Two latches tie a circuit breaker to its carriage. Nobody may lift them until the breaker is isolated, so each cradle side needs a fixed stop above its latch.

Origin: a 5.5 screw hole in the side plate, on its inner face; y to the rear, z up.
- The latch is 3 thick and lies 12 to 15 from the plate. Its pivot is at y 65, z -36 when connected.
- Its flat top lies at z -4.6, from y -1 to 38 when connected. It moves forward by 35 to test and by 50 to isolated.
- Connected and in test, it may lift by little more than 1°.
- When isolated it must lift by 10°; its rear corner then reaches y -6.1, z -0.4.
- An earth rail beside the plate leaves room up to z 6.
- Someone may pull the latch's tab with 150 N. In test that puts 390 N on the stop.
- 4,000 a year, for indoor use.

The latch moves with the breaker and the stop stands still, so the stop bars it only where the latch's flat top lies underneath. A plain round stud does this. It is turned from free-cutting steel, tapped M5 at the foot and zinc plated.

Its diameter of 8 follows from the gaps. The underside is 0.6 above the latch. That allows 0.5° of lift when connected, where the pivot is 65 away, and 1.1° in test, where it is 30 away. When isolated, the lifted corner passes 2.1 in front of the stud. At 12 in diameter that gap would shrink to 0.1, and the stud would touch the earth rail.

It is 15.5 long, 0.5 more than the latch's far face, so the latch bears on it over its full thickness.

A pull in test gives 390 N x 13.5 mm = 5.3 N m at the foot. Over the foot's edge, 3.7 from the middle, the screw holds 1.4 kN, or 100 MPa in an M5.

The part in CadQuery (millimetres):

```python
"""Lock stud. Here z runs along the stud, from its foot on the side plate inward; it is not the brief's z, which points up."""

import cadquery as cq

SIDE_OUT, SIDE_T = 177, 3
SIDE_IN = SIDE_OUT - SIDE_T
STUD_TAP = {5: 9, 6: 11, 8: 9.5}  # by thread: the depth of a stud's hole
LATCH_X = (159, 162)


def side_stud(thread, d, length, edge=0.3):
    """A stud that stands on the inside of a side plate, at z = 0, held by a screw from outside."""
    return (
        cq.Workplane("XY")
        .circle(d / 2)
        .extrude(length)
        .faces("<Z or >Z")
        .edges()
        .chamfer(edge)
        .faces("<Z")
        .workplane()
        .hole(thread, STUD_TAP[thread])
    )


result = side_stud(5, 8, SIDE_IN - LATCH_X[0] + 0.5)
```
